This piece closes the lower end of a lifting column's outer tube and gives a foot to a steel rod that stands inside. The tube is 163 mm square with 5 mm corner chamfers and has M10 threads at ±70.5 mm both ways from its axis; screws for them come up through a flat steel plate on which the piece lies; the rod, 25 × 15 mm with an M8 thread in its end, stands 27 mm behind the axis and presses down with up to 3.7 kN when the lift works at its peak, and can pull up as hard if the lift jams while lowering. It is used indoors, 60 a year, and nothing may stand out below.

When the rod pushes, the plate is pressed between it and the steel below. Less the screw's hole, the rod's end covers 25 × 15 − 64 = 311 mm², which gives 3700 / 311 = 12 MPa. Aluminium 6061-T6 is ample for that.

When the rod pulls, an M8 screw holds it. Its head is countersunk from below so that nothing stands out. In 10 mm of plate the countersink is about 4.5 mm deep and leaves 5.5 mm of full-size hole, where the shear is 3700 / (π × 9 × 5.5) = 24 MPa.

The outline repeats the tube's, so the joint is flush all round. Four 11 mm holes let the M10 screws pass, and the plate is clamped with them; it needs no fastening of its own to the tube. It is laser-cut, drilled in a jig and painted.

CAD program (CadQuery, mm):

```python
"""End plate."""

import cadquery as cq

CLEAR = {3: 3.4, 4: 4.5, 5: 5.5, 6: 6.6, 8: 9, 10: 11}
SINK = 2.24  # ISO 10642 head, in thread diameters
END_T = 10
OUTER_W = 163
OUTER_CORNER = 5
OUTER_PORT = 70.5
SPINDLE_Y = -2
MAST = 40
MAST_GAP = 1.5
ROD_T = 15
ROD_Y = MAST / 2 + MAST_GAP + ROD_T / 2

LONG_ROD_POINT = (0, SPINDLE_Y + ROD_Y)

result = (
    cq.Workplane("XY")
    .box(OUTER_W, OUTER_W, END_T, centered=(True, True, False))
    .edges("|Z")
    .chamfer(OUTER_CORNER)
    .edges("|Z")
    .fillet(4)
    .faces("<Z")
    .workplane(origin=(0, 0, 0))
    .rarray(2 * OUTER_PORT, 2 * OUTER_PORT, 2, 2)
    .hole(CLEAR[10])
    .faces("<Z")
    .workplane(origin=(*LONG_ROD_POINT, 0))
    .cskHole(CLEAR[8], SINK * 8, 90)
)
```
